Where one section of a telescopic crane boom ends, the hoist rope runs along over its top plate and has to stay in the middle. This piece stands across the top plate there and keeps the 8 mm polyethylene rope in its lane. The top plate is 246 mm wide, and side plates rise at least 77 mm above it at both edges. The rope's centre runs between 11 and 25 mm above the top plate as the boom slides, and may wander 8 mm to each side. It touches the piece only lightly. It works outdoors, and 20 are wanted a year.

An upright plate with a gateway for the rope is the simplest fence. It is 245 mm long, which gives 0.5 mm at each end between the side plates, and 50 mm high, so it stays below their upper edges. At the full 246 mm it would have no play to set it in between them. I cut it from 10 mm S355 and weld it to the top plate, which it also stiffens near its end like a rib.

The gateway is 28 mm wide. A rope of 8 mm that wanders 8 mm to each side needs 24 mm, so 2 mm stay free beside the straight part of both sides. It is 32 mm high: at its highest the rope's upper side is at 29 mm. The upper corners have a radius of 10 mm, so a rope that jumps up finds no sharp notch. With the rope at its highest and 8 mm aside, 1 mm stays free in the corner.

The laser leaves the gateway's edges sharp, and so they would chafe the polyethylene rope. Before the plate is welded on, they are rounded on both faces to a radius of 3 mm, up both sides and across the top, and left smooth. Between the two roundings, 4 mm of the plate's thickness stay flat.

The gateway is open at the bottom, because the top plate closes it. That leaves one flat contour for the laser, with no separate hole.

CAD program (CadQuery, mm):

```python
"""Collar bridge 2."""

import cadquery as cq

WIDTHS = [270, 246, 222, 198, 174]
COLLAR_T = 10
BRIDGE_PLAY, ROPE_EDGE = 0.5, 3  # at each end, to set it in between the side plates; radius where the rope may rub

k = 1

half = WIDTHS[k] / 2 - BRIDGE_PLAY
bridge = (
    cq.Workplane("XY")
    .moveTo(-half, 0)
    .lineTo(-14, 0)
    .lineTo(-14, 32 - 10)
    .tangentArcPoint((-14 + 10, 32), relative=False)
    .lineTo(14 - 10, 32)
    .tangentArcPoint((14, 32 - 10), relative=False)
    .lineTo(14, 0)
    .lineTo(half, 0)
    .lineTo(half, 50)
    .lineTo(-half, 50)
    .close()
    .extrude(COLLAR_T)
)
gateway = cq.selectors.BoxSelector((-15, -1, -1), (15, 33, COLLAR_T + 1))
bridge = bridge.faces("|Z").edges(gateway).fillet(ROPE_EDGE)  # on both faces, and left smooth

result = bridge
```
